Two 4 mm power leads and a 3 mm signal lead leave the open end of a drone's arm and turn sharply down. The arm is a thin metal tube, 44.45 mm outside and 42.85 mm inside, sawn square. We need a part that keeps its edge from cutting the leads while the arm shakes in flight. After it is fitted, a clamp with a 44.55 mm bore slides over this end of the tube. From the tube's end, there are 15 mm to the next wall, and the leads need most of that to bend. The yearly need is 240.

A sawn edge 0.8 mm thick would soon wear through a lead's sleeve, so the bush covers it and offers a round edge instead. It is printed in PA12, which is soft against the leads and needs no tool.

Its spigot is 42.65 mm across and goes 5 mm into the tube, with 0.1 mm all round for glue. A chamfer helps it in. The lip covers the cut edge, but at 44.05 mm it stays smaller than the tube, so that the clamp passes over it.

The lip is only 2 mm long, which leaves about 13 mm for the bend. Its inner edge is rounded to 1.5 mm, where the leads turn down. The 39 mm bore leaves them plenty of room and keeps a wall of 1.8 mm in the spigot.

The model, in CadQuery:

```python
"""Tube bush. About the tube's end."""

import cadquery as cq

LEAD = 0.5  # lead-in chamfers
ARM_D, ARM_WALL = 44.45, 0.8
BUSH_BORE, BUSH_L, BUSH_LIP = 39, 5, 2  # guards the cables at the tube's far end


def revolved(*points):
    """A turned body about z, from (diameter, z) points."""
    return (
        cq.Workplane("XZ")
        .polyline([(d / 2, z) for d, z in points])
        .close()
        .revolve(360, (0, 0, 0), (0, 1, 0))
    )


spigot = ARM_D - 2 * ARM_WALL - 0.2
bush = (
    revolved(
        (BUSH_BORE, -BUSH_L),
        (spigot - 2 * LEAD, -BUSH_L),
        (spigot, LEAD - BUSH_L),
        (spigot, 0),
        (ARM_D - 0.4, 0),
        (ARM_D - 0.4, BUSH_LIP),
        (BUSH_BORE, BUSH_LIP),
    )
    .faces(">Z")
    .edges(cq.selectors.RadiusNthSelector(0))
    .fillet(1.5)
)

result = bush
```
